Three cable lugs of a 400 V drive need an insulating seat on an earthed steel plate. The lugs stand side by side at a pitch of 25 mm, with their soles 12 mm above the plate. Each is 21 mm wide, 41 long and 28 high, and has an M4 thread in its sole, 4 mm from the middle toward the busbar end. Pan heads for it are 3.1 mm high. Cables enter at one end and busbars at the other; the cable clamp screws go in from the front. The plate offers two M4 threads, 94 mm apart, on the lugs' middle line. Live metal keeps 5.5 mm from earth and from other poles. Tightening a clamp tries to twist its lug. Two sit in every drive: 8,000 a year.

Each lug gets its own trough, open at both ends and at the front. Troughs are 22 mm wide at the floor, so their walls stop a 21 mm lug from turning. The walls rise to 44 mm, 4 mm above the lugs, and run 7.5 mm past them at each end. That keeps the poles well over 5.5 mm apart around any edge.

The lugs are screwed from below, which makes the screw heads live. The base is therefore hollow underneath, 9 mm deep, with a floor 3 mm thick. A head of 3.1 mm then stays 5.9 mm off the plate.

Two ears 3 mm thick take the plate's screws. Flame-retardant polyamide with glass is moulded with a straight pull. The troughs open toward the front and the hollows toward the rear, both with draft, and the trough walls taper from about 3 mm to 2.

The part in CadQuery (millimetres):

```python
"""Terminal base."""

import math
import cadquery as cq

MOULD_R = 0.5  # inside radius of the mouldings
DRAFT = 1
CLEAR = {3: 3.4, 4: 4.5, 5: 5.5, 6: 6.6}  # clearance holes
POLE_PITCH = 25
TERMINAL_L = 56
TERMINAL_FLOOR, TERMINAL_H, TERMINAL_WALL, TERMINAL_EAR_X = 12, 44, 3, 47
LUG_W = 21
LUG_FIX_Y = 4


def tan(degrees):
    return math.tan(math.radians(degrees))


def drafted(width, length, height, radius, draft=DRAFT):
    """A block that has these sizes at z = 0 and narrows toward its top."""
    return (
        cq.Workplane("XY")
        .rect(width, length)
        .extrude(height, taper=draft)
        .edges("not(<Z or >Z)")
        .fillet(radius)
    )


half, end = 1.5 * POLE_PITCH + TERMINAL_WALL / 2, TERMINAL_L / 2

cell_half = LUG_W / 2 + MOULD_R
cell_top = cell_half + (TERMINAL_H - TERMINAL_FLOOR) * tan(DRAFT)
cell = (
    cq.Workplane("XZ", origin=(0, end + 1, 0))
    .polyline([
        (-cell_half, TERMINAL_FLOOR),
        (cell_half, TERMINAL_FLOOR),
        (cell_top, TERMINAL_H),
        (-cell_top, TERMINAL_H),
    ])
    .close()
    .extrude(2 * (end + 1))
    .edges("|Y and <Z")
    .fillet(MOULD_R)
)

hollow = (
    drafted(POLE_PITCH - TERMINAL_WALL, TERMINAL_L - 2 * TERMINAL_WALL, TERMINAL_FLOOR - TERMINAL_WALL, 1.5)
    .faces(">Z")
    .edges()
    .fillet(2 * MOULD_R)
)

ears = (
    cq.Workplane("XY")
    .placeSketch(cq.Sketch().rect(2 * TERMINAL_EAR_X + 12, 16).vertices().fillet(4))
    .extrude(TERMINAL_WALL, taper=DRAFT)
)

# the ears run into the side walls with a radius
base = (
    drafted(2 * half + 1, TERMINAL_L, TERMINAL_H, 1, DRAFT / 2)
    .union(ears)
    .edges(cq.selectors.BoxSelector((-half - 1, -9, 1), (half + 1, 9, TERMINAL_WALL + 1)))
    .fillet(3 * MOULD_R)
)

for k in (-1, 0, 1):
    base = base.cut(cell.translate((k * POLE_PITCH, 0, 0)))
    base = base.cut(hollow.translate((k * POLE_PITCH, 0, 0)))

holes = (
    cq.Workplane("XY", origin=(0, 0, -1))
    .pushPoints([(k * POLE_PITCH, LUG_FIX_Y) for k in (-1, 0, 1)] + [(-TERMINAL_EAR_X, 0), (TERMINAL_EAR_X, 0)])
    .circle(CLEAR[4] / 2)
    .extrude(TERMINAL_H + 2)
)

result = base.cut(holes)
```
